A folding pair of links makes a model helicopter's swashplate turn with its rotor while leaving it free to tilt. You have the upper link of the pair.

It hinges on two parallel slotted spring pins of steel, 1 mm in diameter where they are held and 6.7 mm apart. One pin is held in ears on the rotor hub, the other in the fork of the lower link, whose far end is a ball joint on the swashplate. Both gaps are 2.2 mm wide, and the bottom of the hub's gap is 1.55 mm from its pin. The pins are tight in the neighbours, so your part does the swinging, once a turn at up to 1,700 rpm.

It pushes only against the drag of a small ball bearing, less than 1 N. It runs dry and indoors, and we need 20,000 a year.

With under 1 N to carry, wear and friction matter more than strength. Acetal slides on steel without oil and hardly swells in damp air, so the holes keep their size.

The shape is a flat bar with round ends. It is 2 mm thick, which leaves 0.2 mm in the forks, enough to swing freely without letting the swashplate lag much. The end radius is 1.45 mm, so it turns in the hub's gap with 0.1 mm to spare.

The holes are 1.2 mm on 1 mm pins. Nothing squeezes a spring pin in the gaps, so it opens a little beyond 1 mm there, and a close hole could grip it. When the swashplate tilts sideways to the hinge, the lower link's ball joint takes that up, so the hinges need not give. Each hole keeps 0.85 mm of wall. The mould parts at mid-thickness and needs no slides, since both holes lie along its opening.

CAD program (CadQuery, mm):

```python
"""Driver arm."""

import math
import cadquery as cq

PIN_RUN = 1.2
DRIVER_PIVOT = (-6.4, -10.5)
DRIVER_ELBOW = (-13, -11.5)
DRIVER_T = 2
DRIVER_EYE_R = 1.45
DRIVER_ARM_L = math.dist(DRIVER_PIVOT, DRIVER_ELBOW)

arm = (
    cq.Workplane("YZ")
    .center(0, DRIVER_ARM_L / 2)
    .slot2D(DRIVER_ARM_L + 2 * DRIVER_EYE_R, 2 * DRIVER_EYE_R, 90)
    .pushPoints([(0, -DRIVER_ARM_L / 2), (0, DRIVER_ARM_L / 2)])
    .circle(PIN_RUN / 2)
    .extrude(DRIVER_T / 2, both=True)
)

result = arm
```
